A 40 mm hinge pin needs something on its plain end to keep it from sliding out of two fork plates. The pin's end face has a central M5 thread, 12 mm deep, with a countersunk mouth of 6 mm.

The difficulty is room. Measured from the middle of the joint, the pin's end stands at most 43.7 mm out, and a fixed wall passes at 50 mm as the joint swings. The whole joint can drift 1 mm sideways. Whatever you fit, its fastener included, must stay at least 2 mm clear of that wall. The hole in the fork plate is 40 mm. Side forces are small, since the pin only drifts. It is used outdoors, and 400 are needed a year.

With drift and clearance taken off, 50 - 43.7 - 1 - 2 leaves 3.3 mm for cap and screw together. A screw head on top of a washer won't fit, so the head has to lie inside the cap.

The cap is a 3 mm disc with a countersunk hole. An M5 head of 11.2 mm needs (11.2 - 5.5) / 2 = 2.85 mm of depth at 90°, so 3 mm is just enough for it to sit flush. That leaves 2.3 mm to the wall.

A diameter of 50 mm overlaps the fork plate by 5 mm all round the 40 mm hole, ample for a pin that only drifts. The load asks for nothing better than S235. The disc is laser-cut, its hole drilled and countersunk, then tumbled to take off the edge and zinc plated.

The model, in build123d:

```python
"""Link cap."""

from functools import cache
from build123d import *

clear = {3: 3.4, 4: 4.5, 5: 5.5, 6: 6.6, 8: 9, 10: 11, 12: 13.5, 16: 17.5}
link_pin_head = (50, 3)
link_cap_t = 3
link_screw = (5, 12)
link_screw_head = 11.2
BASE = (Align.CENTER, Align.CENTER, Align.MIN)


@cache
def make_link_cap():
    with BuildPart() as cap:
        Cylinder(link_pin_head[0] / 2, link_cap_t, align=BASE)
        with Locations((0, 0, link_cap_t)):
            CounterSinkHole(clear[link_screw[0]] / 2, link_screw_head / 2, counter_sink_angle=90)
    return cap.part


result = make_link_cap()
```
